The sole is the flat side of an air-driven soft finger. It closes the air chambers and bends up to 110 degrees. The datum is the seam with the finger's body, with x from the root's centre to the tip.

- Body outline: root x = ±4, y = ±12.5, with waists at x = ±3.3 for two 1.8 mm ties that clamp it to a plate at y = ±5.3, turned 12 degrees so that their legs on the tip's side stand further out; neck 4.75 mm from the axis, between the root and the first crest; crests 13 mm from the axis at x = 15, 31, 47 and 63; valleys 5.5 mm; end face at x = 68.
- Woven cloth, 1 mm thick with 3 mm holes, lies inside with its top 0.6 mm below the seam. It takes 9 N of tension.
- A stiff tongue, 5 by 1.5 mm, enters from the root to x = 13, its top 2.3 mm below the seam.
- The tip foot's blade is 2 mm wide with 0.7 mm barbs. It enters 3 mm from the end face and reaches 3 mm below the seam.

Air reaches 40 kPa. Up to 8 mm of depth is free. 60 a year.

The cloth must keep the length while the rest bends freely, so I mould soft silicone, 10 Shore A, round it in a lobed tray. Silicone runs through the cloth's holes and ties the layers above and below it.

Thickness follows from the tongue. Its underside lies 3.8 mm below the seam, and 1.7 mm of rubber under it makes 5.5 mm in all. Between tongue and cloth, 0.7 mm remains.

The tongue's slot is 4.7 mm wide for a 5 mm tongue, so the rubber grips it without adhesive. It is open at the root and rounded at its inner end. A loose blade in the mould forms it.

The slot for the tip's blade copies the barbs, which then lock behind rubber. It ends 2.5 mm above the underside.

Along the lobes the outline stands 0.6 mm outside the body's. At the tip it is cut flush with the end face.

The model, in build123d:

```python
"""Sole. 10 Shore A silicone, moulded round the cloth, with slots for the tip foot's blade and the stiff tongue. z = 0 is the underside, and the seam lies at z = 5.5."""

from math import cos, radians, sin, tan
from build123d import *

LOBES, LOBE_PITCH, FIRST_LOBE = 4, 16, 15
LOBE_R, CREST_R, VALLEY_R, FLANK = 13, 5, 2.9, 12  # half width, the radii of its outline, and the flanks' lean
ROOT_NECK = 4.75  # half width of the neck between the ties
ROOT_WAIST = 3.3
ROOT_END_R = 4
ROOT_END_Y = 8.5
INLET_BOSS_D = 8
SOLE_T, SOLE_LIP = 5.5, 0.6
CLOTH_T, CLOTH_Z = 1, 3.9
KEY_HOLE_D, KEY_HOLE_Y = 3, 7.5  # the silicone runs through these holes in the cloth
STUD_Z = 3.8
SHANK_W, SHANK_H, STUD_DEPTH, STUD_BARB, STUD_BARB_L = 2, 4.6, 3, 0.7, 1.2  # a barbed blade, which reaches from the sole into the body
TIP_X = FIRST_LOBE + (LOBES - 1) * LOBE_PITCH + CREST_R
ROOT_AT = 10  # the tongue starts so far behind the root's centre
SPIDER_T, TONGUE_W, TONGUE_TO, TONGUE_Z = 1.5, 5, 13, 1.7  # a tongue in each sole carries the neck up to the first chamber
RUBBER_GRIP = 0.3  # a slot in silicone is so much narrower than the plastic that is pushed into it


def valley_of(pitch, crest, crest_r, valley_r, lean):
    """How high the valleys of a scalloped edge lie."""
    radii, a = crest_r + valley_r, radians(lean)
    return crest - radii * (1 - sin(a)) - (pitch / 2 - radii * cos(a)) / tan(a)


def scallops(first, count, pitch, crest, crest_r, valley_r, lean, neck):
    """The face between the x axis and a row of round crests. It starts at x = 0, neck high, and ends square behind the last crest."""
    a = radians(lean)
    shoulder = crest - crest_r * (1 - sin(a))
    valley = valley_of(pitch, crest, crest_r, valley_r, lean)
    tip = first + (count - 1) * pitch + crest_r
    with BuildSketch() as face:
        with BuildLine():
            here = (0, neck)
            for k in range(count):
                x, low = first + k * pitch, valley if k else neck
                foot_y = low + valley_r * (1 - sin(a))
                foot = (x - crest_r * cos(a) - (shoulder - foot_y) * tan(a), foot_y)
                bottom = (foot[0] - valley_r * cos(a), low)
                if k:
                    start = (2 * bottom[0] - foot[0], foot_y)
                    Line(here, start)
                    ThreePointArc(start, bottom, foot)
                else:
                    Line(here, bottom)
                    RadiusArc(bottom, foot, -valley_r)
                rise = (x - crest_r * cos(a), shoulder)
                here = (tip, crest - crest_r) if k == count - 1 else (x + crest_r * cos(a), shoulder)
                Line(foot, rise)
                ThreePointArc(rise, (x, crest), here)
            Polyline(here, (tip, 0), (0, 0), (0, neck))
        make_face()
    return face.sketch


LOBE_XS = [FIRST_LOBE + k * LOBE_PITCH for k in range(LOBES)]


def lobes_half(lip=0):
    return scallops(FIRST_LOBE, LOBES, LOBE_PITCH, LOBE_R + lip, CREST_R + lip, VALLEY_R - lip, FLANK, ROOT_NECK + lip)


def root_plan():
    with BuildSketch() as plan:
        Rectangle(2 * ROOT_WAIST, 2 * ROOT_END_Y)
        with Locations((0, ROOT_END_Y), (0, -ROOT_END_Y)):
            Circle(ROOT_END_R)
    return plan.sketch


def finger_plan():
    """The outline that cloth and sole share."""
    with BuildSketch() as plan:
        add(lobes_half(SOLE_LIP))
        mirror(about=Plane.XZ)
        add(root_plan())
        Circle(INLET_BOSS_D / 2)
        split(bisect_by=Plane.YZ.offset(TIP_X), keep=Keep.BOTTOM)
    return plan.sketch


def stud_shank():
    """The tip foot's blade, in the foot's own coordinates: z = 0 is the finger's end, and -x is up"""
    half, barb_z = SHANK_W / 2, STUD_BARB_L - STUD_DEPTH
    with BuildPart() as shank:
        with BuildSketch(Plane.YZ.offset(SHANK_W / 2 + 0.3)):
            Polygon((0, 0), (0, -STUD_DEPTH), (half, -STUD_DEPTH), (half + STUD_BARB, barb_z - 0.5), (half + STUD_BARB, barb_z), (half, barb_z), (half, 0), align=None)
            mirror(about=Plane.YZ)
        extrude(amount=SHANK_H, dir=(-1, 0, 0))
    return shank.part


STUD_IN_SOLE = Pos(TIP_X, 0, STUD_Z) * Rot(0, 90, 0)


def cloth_plan():
    with BuildSketch() as plan:
        add(finger_plan())
        with Locations(*[(x, side * KEY_HOLE_Y) for x in LOBE_XS for side in (1, -1)], (0, ROOT_END_Y), (0, -ROOT_END_Y), (0, 0)):
            Circle(KEY_HOLE_D / 2, mode=Mode.SUBTRACT)
        with Locations((TIP_X, 0)):
            RectangleRounded(2 * (STUD_DEPTH + 1), SHANK_W + 2 * STUD_BARB + 2, 1, mode=Mode.SUBTRACT)
    return plan.sketch


def make_finger_cloth():
    """An open weave, which the silicone soaks. It lies just under the seam and keeps the finger's length."""
    with BuildPart() as cloth:
        extrude(cloth_plan(), amount=CLOTH_T, dir=(0, 0, 1))
    return cloth.part


CLOTH_IN_SOLE = Pos(0, 0, CLOTH_Z)


def sole_form():
    with BuildPart() as form:
        extrude(finger_plan(), amount=SOLE_T, dir=(0, 0, 1))
    return form.part


def tongue_slot(start):
    """The room for the stiff tongue, from x = start"""
    with BuildPart() as slot:
        with BuildSketch(Plane.XY.offset(TONGUE_Z)), Locations((TONGUE_TO, 0)):
            Rectangle(TONGUE_TO - start, TONGUE_W - RUBBER_GRIP, align=(Align.MAX, Align.CENTER))
        extrude(amount=SPIDER_T)
        fillet(slot.edges().filter_by(Axis.Z).group_by(Axis.X)[-1], TONGUE_W / 2 - 0.5)
    return slot.part


with BuildPart() as sole:
    add(sole_form())
    add(CLOTH_IN_SOLE * make_finger_cloth(), mode=Mode.SUBTRACT)
    add(STUD_IN_SOLE * stud_shank(), mode=Mode.SUBTRACT)
    add(tongue_slot(-ROOT_AT), mode=Mode.SUBTRACT)

result = sole.part
```
